Body-side half of a toy robot's right dart launcher, which swings 104 degrees on the shoulder. Datum: shoulder axis, launcher level; x inward from the seam, y back, z up.

- Spigot: 11 mm, and 7.8 mm outward of x 2.9. A ring gear begins at x 16, and its fork reaches outward from x 15.8 to 12.6; the fork's two sprung noses, 0.65 high and 3.2 wide, must drive the launcher and slip at 40 mN m. They press inward on a 16 mm circle, 10 degrees above +y and opposite.
- Body shell: 16.8 mm hole, with a stop groove to radius 11.8, through a wall at about x 4.8 to 6.8. In it the middle of a 4 mm lug swings 104 degrees, from +y up and over to 14 degrees past +z.
- Dart: 4 mm shaft, along y at z 42.
- Sear: 2.5 thick, sliding along z at y 0; stem 4 wide, head 9 wide from z 36.5 to 47; its spring ends at z 53. A lobe on the spigot meets its foot, at z 4, and lifts it out of the dart's neck just past level.
- Plunger: 6.8 mm flange, 13 mm stroke, spring seat at y 26.7, 3.9 N.
- Outer half: bosses for 2.3 x 8 mm tapping screws at y -20, z 32 and 52; three 2.5 mm pegs at radius 20.6, on +y, -y and -z.
- Hub to barrel within 0.14 mm.
- 60,000 a year.

Where the dart lets go depends on the distance from hub to barrel. So ring, stalk and pod are one ABS moulding, split lengthwise, and that distance lies in one tool instead of across a joint.

- **Hub:** 16 mm outside and 11.2 mm inside, running inward to x 15.8. It bears on nearly 13 mm of spigot, which keeps the pod from leaning sideways.
- **Slip:** two notches with 50 degree flanks take the fork's noses. A tapered end spreads the leaves as the launcher is pushed on.
- **Stop:** a 4 mm lug reaches radius 11 and runs in the body's groove.
- **Guides:** ribs leave 2.9 mm for the 2.5 mm sear, and a 7.2 mm channel for the plunger. The barrel is 4.6 mm and narrows to 4.3 at the sear, where the dart must lie true.

The pod's wall is about 1.5 mm. Screw heads sit in wells on this half, out of sight beside the body.

The model, in build123d:

```python
"""Right launcher inner."""

import math
from functools import cache
from build123d import *

def polar(centre, length, angle):
    return (centre[0] + length * math.cos(math.radians(angle)), centre[1] + length * math.sin(math.radians(angle)))


def bearing(start, end):
    return math.degrees(math.atan2(end[1] - start[1], end[0] - start[0]))


def mirrored(half):
    """A whole outline from its right half."""
    return [*half, *((-p[0], *p[1:]) for p in reversed(half) if p[0])]


def oblong(u0, u1, v0, v1, radius=0):
    return [(u0, v0, radius), (u1, v0, radius), (u1, v1, radius), (u0, v1, radius)]


DRAFT = 1.0
RIB_DRAFT = 0.6
SEAM = 0.2  # the line that shows between two half shells; their bosses touch
FIT = 0.2  # running clearance on a diameter
LEAD_IN = 0.4
RELIEF = 0.6  # bands and plates that stand out of a shell
CLEAR_D = 2.5
WELL_D = 5.2
BOSS_D, WELL_BOSS_D = 4.8, 7.6
NOSE_D, NOSE_L = 4.4, 1.0  # each boss has a nose that pilots it in the other half
SEAT = 2.4  # from the seam to the screw's head
SHOULDER = (0, 168)
RING_X = 42.5
LAUNCHER_LEVEL, LAUNCHER_SWING = 90, 104  # from upright
PEG_D = 2.5
RING_D, RING_W, POD_WALL = 49, 9, 1.5
BARREL_Z, MUZZLE_Y, POD_TAIL = 42, -40, 28.5
STALK = 14.5
POD = [(0, POD_TAIL), (7, 28.2, 3), (11, 24, 8), (15.9, -16.5), (16.5, -17.1), (16.5, -21.5, 9), (12.6, -29.2), (11.9, -29.4), (11.4, -30.6, 0.8), (9.7, -31), (9, -34.6, 2),
       (6, -35.2), (5.6, MUZZLE_Y + 0.2), (0, MUZZLE_Y)]  # radius, y
POD_ROOM = [(0, 27), (6.3, 26.7, 2), (9.5, 23.5, 6), (15, -20.5, 10), (10.8, -28.8, 3), (8.2, -29.7), (7.6, -33.2), (4.4, -33.7), (4.1, -38.3), (0, -38.5)]
POD_RIB = [(0, -16), (15.5, -16.1), (17.6, -16.9), (17.7, -22.5, 7), (13.4, -30.6, 1.5), (0, -31.6)]
POD_RIB_PLAN = mirrored([(2, -33), (4.8, -15)])  # across, y
SADDLE, SADDLE_SIDE = [(0, 21), (11.9, 20.5), (16.3, -15.5), (0, -16)], oblong(-14, 18, BARREL_Z - 22, BARREL_Z - 7.5, 5.5)  # a plate round the top of the stalk
LOBE_D, LOBE_R = 6.2, 5.1
POD_DISC, POD_DISC_D, POD_DISC_X, POD_NUB_Y = 15, 13, 14.6, 21.5
POD_SCREWS = [(-20, BARREL_Z + 10, 8), (-20, BARREL_Z - 10, 8)]
RING_PINS = [polar((0, 0), 20.6, angle) for angle in (0, 180, 270)]
HUB_D, HUB_LUG, HUB_LUG_R = 16, 4, 11
BARREL_D, GUIDE_D = 4.6, 4.3  # at the muzzle, and at the sear
PLUNGER_FLANGE_D = 6.8
SEAR_STEM_W = 4
SEAR_HEAD_W = 9
SEAR_HEAD = (36.5, 47)
SEAR_SLOT = 2.9
GUIDE_T = 1.3
SEAR_ROOF = 53
RING_MODULE = 0.8
RING_TEETH = 20
SECTOR_TEETH = 56
CROSS_SHAFT = polar(SHOULDER, RING_MODULE * (RING_TEETH + SECTOR_TEETH) / 2, 242)
RING_GEAR_X = 23
RING_GEAR_W = 3.5
LEAF_W = 3.2
NOSE_H = 0.65
NOSE_FLANK = 50
HUB_X = RING_GEAR_X + RING_GEAR_W + FIT
SPIGOT_D = 11


def spot(axes, *values):
    """The point with these values on the axes named, such as "zyx"."""
    return Vector(*(values[axes.index(name)] for name in "xyz"))


def lean(depth, angle=DRAFT):
    return abs(depth) * math.tan(math.radians(angle))


def outline(axes, corners, level=0.0, grow=0.0):
    """A closed wire through corners (u, v, radius) on the first two axes, at level on the third, grown all round."""
    flat = [Vector(c[0], c[1]) for c in corners]
    hand = math.copysign(1, sum(a.cross(b).Z for a, b in zip(flat, flat[1:] + flat[:1])))
    place = lambda p: spot(axes, p.X, p.Y, level)
    turns = []
    for k, corner in enumerate(corners):
        come, go = (flat[k] - flat[k - 1]).normalized(), (flat[(k + 1) % len(flat)] - flat[k]).normalized()
        turn = math.atan2(come.cross(go).Z, come.dot(go))
        out = Vector((come + go).Y, -(come + go).X).normalized() * hand
        side = math.copysign(1, turn * hand)
        tip = flat[k] + out * (grow / math.cos(turn / 2))
        radius = max(corner[2] + grow * side, 0.2) if corner[2:] and corner[2] else 0
        back = radius * abs(math.tan(turn / 2))
        turns.append((tip - come * back, tip - out * (side * radius * (1 / math.cos(turn / 2) - 1)), tip + go * back))
    edges = []
    for (start, middle, end), following in zip(turns, turns[1:] + turns[:1]):
        if (end - start).length > 1e-6:
            edges.append(Edge.make_three_point_arc(place(start), place(middle), place(end)))
        edges.append(Edge.make_line(place(end), place(following[0])))
    return Wire(edges)


def prism(axes, corners, *levels, draft=0.0, grow=0.0):
    """The outline drawn through two or three levels. It has its size at the last level but one, and narrows from there by draft (a negative draft widens it)."""
    return Solid.make_loft([outline(axes, corners, level, grow - lean(level - levels[-2], draft)) for level in levels], ruled=True)


def turned(axes, centre, profile):
    """The profile (radius, level, corner radius) revolved about the third axis, which passes through centre."""
    face = Face(outline(axes[0] + axes[2] + axes[1], [(centre[0] + p[0], *p[1:]) for p in profile], centre[1]))
    axis = Axis(spot(axes, *centre, 0), spot(axes, 0, 0, 1))
    return Solid.revolve(face, 360, axis)


def post(axes, centre, d, start, end, draft=0.0):
    """A round post or hole of diameter d at start, which widens toward end by draft."""
    return turned(axes, centre, [(0, start), (d / 2, start), (d / 2 + lean(end - start, draft), end), (0, end)])


def spindle(axes, centre, half):
    """A revolved body that is the same on both sides of the seam, from the profile of one side."""
    return turned(axes, centre, [*((p[0], -p[1], *p[2:]) for p in reversed(half)), *half])


def rib(axes, corners, reach):
    """A rib across the seam, which thickens toward both shells."""
    return prism(axes, corners, -reach, 0, reach, draft=-RIB_DRAFT)


def pillar(axes, centre, d, reach):
    """A round boss across the seam, which thickens toward both shells."""
    wide = d / 2 + lean(reach, RIB_DRAFT)
    return turned(axes, centre, [(0, -reach), (wide, -reach), (d / 2, 0), (wide, reach), (0, reach)])


def screw_bosses(axes, screws, way, reach):
    """For each screw a wide boss on the side `way`, which takes its head, and a slim one on the other."""
    flare = lean(reach, RIB_DRAFT)
    return [turned(axes, s[:2], [(0, -way * reach), (BOSS_D / 2 + flare, -way * reach), (BOSS_D / 2, 0), (WELL_BOSS_D / 2, 0),
                                 (WELL_BOSS_D / 2 + flare, way * reach), (0, way * reach)]) for s in screws]


def seam_plane(axes, way):
    return Plane(spot(axes, 0, 0, way * SEAM / 2), z_dir=spot(axes, 0, 0, way))


def wells(axes, screws, way, reach):
    """Socket for the nose, clearance hole and the well for the head."""
    socket = NOSE_D / 2 + 0.05
    return [turned(axes, s[:2], [(0, 0), (socket + 0.3, 0), (socket, way * 0.4), (socket, way * NOSE_L), (CLEAR_D / 2, way * NOSE_L), (CLEAR_D / 2, way * SEAT),
                                 (WELL_D / 2, way * SEAT), (WELL_D / 2 + lean(reach, RIB_DRAFT), way * reach), (0, way * reach)]) for s in screws]


def on_barrel(profile):
    return turned("xzy", (0, BARREL_Z), profile)


def ring_body(inset):
    """Ring and stalk, or the room in them."""
    side, rim = RING_W / 2 - inset, RING_D / 2 - inset
    stalk = STALK - inset
    with BuildPart() as ring:
        add(turned("yzx", (0, 0), [(0, -side), (rim - lean(side), -side, 0.6), (rim, 0), (rim - lean(side), side, 0.6), (0, side)]))
        add(prism("yzx", oblong(-stalk, stalk, 12, BARREL_Z - 6), -side, 0, side, draft=DRAFT))
    return ring.part


@cache
def launcher_shell():
    guide, slot = SEAR_SLOT / 2 + GUIDE_T, SEAR_SLOT / 2
    channel = PLUNGER_FLANGE_D / 2 + FIT
    with BuildPart() as room:
        add(ring_body(POD_WALL))
        add(on_barrel(POD_ROOM))
        add(spindle("yzx", (POD_DISC, BARREL_Z), [(POD_DISC_D / 2 - POD_WALL + 0.6, 6), (POD_DISC_D / 2 - POD_WALL - 0.4, POD_DISC_X - POD_WALL - RELIEF / 2), (0, POD_DISC_X - POD_WALL)]))
        # Guides of the sear, the dart and the plunger
        add([rib("yzx", oblong(way * slot, way * guide, 6.6, BARREL_Z + 16), 17) for way in (-1, 1)], mode=Mode.SUBTRACT)
        add([rib("yzx", oblong(-slot - 0.5, slot + 0.5, z, z + GUIDE_T), 17) for z in (SEAR_HEAD[0] - GUIDE_T - 0.1, SEAR_ROOF)], mode=Mode.SUBTRACT)
        add([rib("yzx", oblong(guide - 0.5, POD_TAIL, BARREL_Z + way * channel, BARREL_Z + way * (channel + 1.1)), 17) for way in (-1, 1)], mode=Mode.SUBTRACT)
        add(rib("yzx", oblong(-20.6, -19.4, BARREL_Z - 8.5, BARREL_Z + 8.5), 17), mode=Mode.SUBTRACT)
        for side in (-1, 1):
            add(prism("yzx", oblong(guide - 0.5, POD_TAIL, BARREL_Z - 0.55, BARREL_Z + 0.55), side * channel, side * 17, draft=-RIB_DRAFT), mode=Mode.SUBTRACT)
            add(prism("yzx", oblong(-slot - 0.5, slot + 0.5, SEAR_HEAD[1] - 3, SEAR_HEAD[1] - 3 + GUIDE_T), side * (SEAR_HEAD_W / 2 + FIT), side * 17, draft=-RIB_DRAFT), mode=Mode.SUBTRACT)
        add(prism("yzx", oblong(-slot, slot, 0, SEAR_HEAD[0]), -SEAR_STEM_W / 2 - FIT, SEAR_STEM_W / 2 + FIT, grow=-0.05))
        add(screw_bosses("yzx", POD_SCREWS, -1, 17), mode=Mode.SUBTRACT)
        add([pillar("yzx", pin, 5.4, 4) for pin in RING_PINS], mode=Mode.SUBTRACT)
    with BuildPart() as shell:
        add(ring_body(0))
        add(on_barrel(POD))
        add(on_barrel(POD_RIB) & prism("zyx", [(BARREL_Z + u, y) for u, y in POD_RIB_PLAN], -20, 0, 20, draft=DRAFT))
        add([on_barrel(POD_RIB) & prism("xyz", POD_RIB_PLAN, BARREL_Z + way * 8, BARREL_Z + way * 20) for way in (-1, 1)])
        add(on_barrel(SADDLE) & prism("yzx", SADDLE_SIDE, -20, 0, 20, draft=DRAFT))
        add([turned("xzy", polar((0, BARREL_Z), LOBE_R, angle), [(0, -32), (LOBE_D / 2, -32), (LOBE_D / 2, MUZZLE_Y + 0.5, 0.6), (0, MUZZLE_Y + 0.4)]) for angle in (0, 90, 180, 270)])
        add(spindle("yzx", (POD_DISC, BARREL_Z), [(POD_DISC_D / 2 + 0.8, 5), (POD_DISC_D / 2, POD_DISC_X - RELIEF, 0.8), (POD_DISC_D / 2 - 1.6, POD_DISC_X - RELIEF),
                                                  (POD_DISC_D / 2 - 2, POD_DISC_X), (0, POD_DISC_X)]))
        add(spindle("yzx", (POD_NUB_Y, BARREL_Z), [(3.4, 5), (2.8, POD_DISC_X + 1.3, 2), (0, POD_DISC_X + 1.5)]))
        add(room.part, mode=Mode.SUBTRACT)
        add(on_barrel([(0, MUZZLE_Y - 1), (BARREL_D / 2 + 1, MUZZLE_Y - 1), (BARREL_D / 2, MUZZLE_Y + 0.4), (BARREL_D / 2, -guide - 1),
                       (GUIDE_D / 2, 0.5 - guide), (GUIDE_D / 2, guide + 0.6), (0, guide + 0.6)]), mode=Mode.SUBTRACT)
    return shell.part


def ring_angle():
    """Where the ring gear's middle tooth lies, with the launcher upright."""
    return bearing(SHOULDER, CROSS_SHAFT) - LAUNCHER_SWING / 2


@cache
def make_left_launcher_inner():
    end, root, r = HUB_X - RING_X, 0.5 - RING_W / 2, HUB_D / 2
    with BuildPart() as half:
        add(launcher_shell())
        split(bisect_by=seam_plane("yzx", -1))
        add(wells("yzx", POD_SCREWS, -1, 18), mode=Mode.SUBTRACT)
        add([post("yzx", pin, PEG_D + 0.1, 0, -2.6) for pin in RING_PINS], mode=Mode.SUBTRACT)
        # Hub, with its stop lug, a lead-in for the ring gear's leaves and the notches for their noses
        add(turned("yzx", (0, 0), [(0, end), (r - NOSE_H - 0.2, end), (r, end + 0.8), (r + lean(root - end, RIB_DRAFT), root), (0, root)]))
        add(prism("yzx", oblong(-HUB_LUG / 2, HUB_LUG / 2, 6.5, HUB_LUG_R), root, root - 3))
        add(post("yzx", (0, 0), SPIGOT_D + FIT, -RING_W / 2 + POD_WALL + 0.05, end - 1, RIB_DRAFT), mode=Mode.SUBTRACT)
        add(mouth((0, 0), SPIGOT_D + FIT, end, -1), mode=Mode.SUBTRACT)
        add([on_shaft((0, 0), end, ring_angle() + LAUNCHER_LEVEL + turn) * prism("xyz", leaf_nose(), LEAF_W + 0.5, -1, draft=-RIB_DRAFT) for turn in (0, 180)], mode=Mode.SUBTRACT)
    return half.part


def on_shaft(centre, x, angle=0, way=1):
    """The place of a piece whose z lies along a cross axis at (y, z), from x toward `way`; its own x points at that angle from +y toward +z."""
    return Location(Plane((x, *centre), x_dir=(0, *polar((0, 0), 1, angle)), z_dir=(way, 0, 0)))


def vee(height, flank):
    """The outline (across, up) of a blunt ridge, whose flanks rise at that angle."""
    foot = 0.3 + height / math.tan(math.radians(flank))
    return mirrored([(foot, -0.3), (foot, 0), (0.3, height)])


def leaf_nose():
    """The nose of the fork's leaf on +y, where it lies in the launcher's hub."""
    return [(u, HUB_D / 2 + 0.1 - v) for u, v in vee(NOSE_H + 0.1, NOSE_FLANK)]


def mouth(centre, d, face, way):
    """The lead-in of a cross bore, in a face that looks along `way`."""
    return turned("yzx", centre, [(0, face - way * (LEAD_IN + 0.2)), (d / 2 - 0.2, face - way * (LEAD_IN + 0.2)), (d / 2 + LEAD_IN + 0.1, face + way * 0.1), (0, face + way * 0.1)])


piece = make_left_launcher_inner()

with BuildPart() as twin:
    add(piece)
    mirror(about=Plane.YZ, mode=Mode.REPLACE)

result = twin.part
```
